The carrying strap on a drone's battery needs a strong inside. The strap lies flat on the lid in flight and must spring back there by itself. Pulled up, it should rise by about 20 mm for gloved fingers.

It is held at two round posts, 6.35 mm in diameter and 126 mm apart, each under a cap that is 24 mm long and leaves 2.4 mm of height. Rubber will be moulded round the part, to 150 x 16 x 2 mm overall, and should cover its outer edges.

The pack weighs 5 kg. Count on 100 N when it is snatched out of its bay. Rain gets under the caps. We need 400 a year.

Lying flat, rising and springing back ask for a thin spring whose ends can slide. The core is laser-cut from 0.38 mm strip of stainless 301, rolled to spring hardness, which stays elastic and doesn't rust.

Each end has a slot, 6.65 mm wide, that lets the post travel 4 mm. When the strap is flat, the posts stand at the slots' inner ends. Pulling draws both ends inward, 8 mm in all. Between the caps 110 mm of strap then span 102 mm, and the middle rises by 18 to 20 mm.

At 100 N the strap's slope puts about 135 N into each end. Beside the slot 6.35 x 0.38 mm of steel remain, so the stress is about 55 MPa. Beyond the slot 3.7 mm are left against tearing out.

Bending stresses the strip far more. With its ends held flat under the caps, an arch 18 mm high over 102 mm curves to a radius of about 29 mm, which gives 193,000 x 0.19 / 29, or about 1260 MPa. A hard pull bends it more sharply beside the caps. The strip's stiffness is 193,000 x 13 x 0.38³ / 12, or about 11,500 N mm². At 100 N it leaves the caps at 22 degrees, or 0.38 radians, so the radius there is √(11,500 / 135) / 0.38, or about 24 mm, and the stress about 1530 MPa. Soft 301 yields below 300 MPa and would stay bent, so the strip is ordered with a yield strength of at least 1600 MPa, which only the hardest 301 spring strip has. A wide grip makes the bend sharper, while the rubber and the play under the caps ease it, so the first straps must be pulled with 100 N to see that they lie flat again.

The outline of 148 x 13 mm leaves the rubber 1 mm at the ends and 1.5 mm along the sides. Corners are rounded to 2 mm so that they don't cut it.

The part in CadQuery (millimetres):

```python
"""Strap core."""

import cadquery as cq

HANDLE_SCREWS = 126
HANDLE_CORE = (148, 13, 0.38)
HANDLE_SLIDE = 4
HANDLE_SLEEVE = (6.35, 1)

wide = HANDLE_SLEEVE[0] + 0.3
thickness = HANDLE_CORE[2]

result = (
    cq.Workplane("XY")
    .rect(*HANDLE_CORE[:2])
    .extrude(thickness)
    .edges("|Z")
    .fillet(2)
    .faces(">Z")
    .workplane(origin=(0, 0, thickness))
    .pushPoints([(way * (HANDLE_SCREWS + HANDLE_SLIDE) / 2, 0) for way in (1, -1)])
    .slot2D(HANDLE_SLIDE + wide, wide)
    .cutThruAll()
)
```
